Surge protector plugs come in two kinds, phase and earth, and the wrong kind must not connect. This key under each plug prevents it, and also clicks the right plug into place. Depths run down from the bay's floor, on which the plug sits.

- Plug: floor 2 mm thick, its underside 0.1 mm above the bay's floor, with two through holes of 3.4 × 3.2 mm, centred 3 mm either side of the middle. The key is pushed into one from below and must stay in.
- Bay: floor 1.3 mm thick, with a hole of 8.8 × 3.8 mm. It is centred 3 mm to one side for phase, 3 mm to the other for earth.
- The plug's blades reach 10.5 mm down; live sockets begin about 5.5 mm down.
- Ribs below the bay start 10.2 mm down.
- Changing a plug by hand may take 50 N, including the sockets' friction.
- One part for both kinds, V-0, in air up to 55 °C.
- 400,000 a year.

A wrong plug must stop while its blades are still clear of the sockets. This pin reaches 9.9 mm below the plug, so on a solid floor it lets the blades in by only 10.5 − 9.9 = 0.6 mm, about 4.9 mm short of the sockets.

At 8.4 mm wide it can't slip into the other kind's hole, which lies 6 mm to the side. It is symmetrical, so the choice of hole in the plug sets the code, and one mould serves both kinds.

The length also gives room for two sprung arms. Each has a nub that catches 0.4 mm under the bay's floor, with a long ramp for entry and a steeper one for release. The arm is 1 mm thick and bends over 7 mm, so its strain is 3 × 1 × 0.4/(2 × 7²) = 1.2%. Half the length would make it 4.9%. Unfilled PA6 suits this repeated bending.

The stub is split by a 1.2 mm slit. Each half moves in 0.4 mm to pass the plug's hole, then hooks over the floor.

CAD program (OpenSCAD, mm):

```openscad
// Coding pin. A flat key. Its split stub snaps into the plug's floor, and two sprung arms click in under the bay's floor as detents.
// Z points up from the underside of the plug's floor, which lies 0.1 above the bay's floor.

$fn = 96;

PLAY = 0.2;
WALL = 1.3;
RIB = 1.2;
FLOOR_Z = [0.1, 2.1];
CODE_W = 8.4;
CODE_T = 3;
CODE_STUB = 3.2;
CODE_L = 10;  // a wrong plug stops before its blades reach the sockets
DETENT = 0.4;
DETENT_T = 1;

stub = CODE_STUB / 2;
catch = FLOOR_Z[1] - FLOOR_Z[0] + 0.1;
edge = CODE_W / 2;
nub = CODE_W / 2 + PLAY + DETENT;
under = -FLOOR_Z[0] - WALL;
arm = edge - DETENT_T;
root = RIB - CODE_L;

module half_profile() {
    polygon([
        [0, -CODE_L], [edge - 1, -CODE_L], [edge, root],
        [edge, under - 2.4], [nub, under - 0.4], [edge, under],
        [edge, under + 0.8], [arm, under + 0.8], [arm, root],
        [arm - 1, root], [arm - 1, 0], [stub, 0], [stub, catch],
        [stub + 0.5, catch], [stub - 0.1, catch + 1.3], [0.6, catch + 1.3],
        [0.6, -4], [0, -4]
    ]);
}

module pin() {
    rotate([90, 0, 0])
        linear_extrude(height = CODE_T, center = true)
            union() {
                half_profile();
                mirror([1, 0]) half_profile();
            }
}

pin();
```
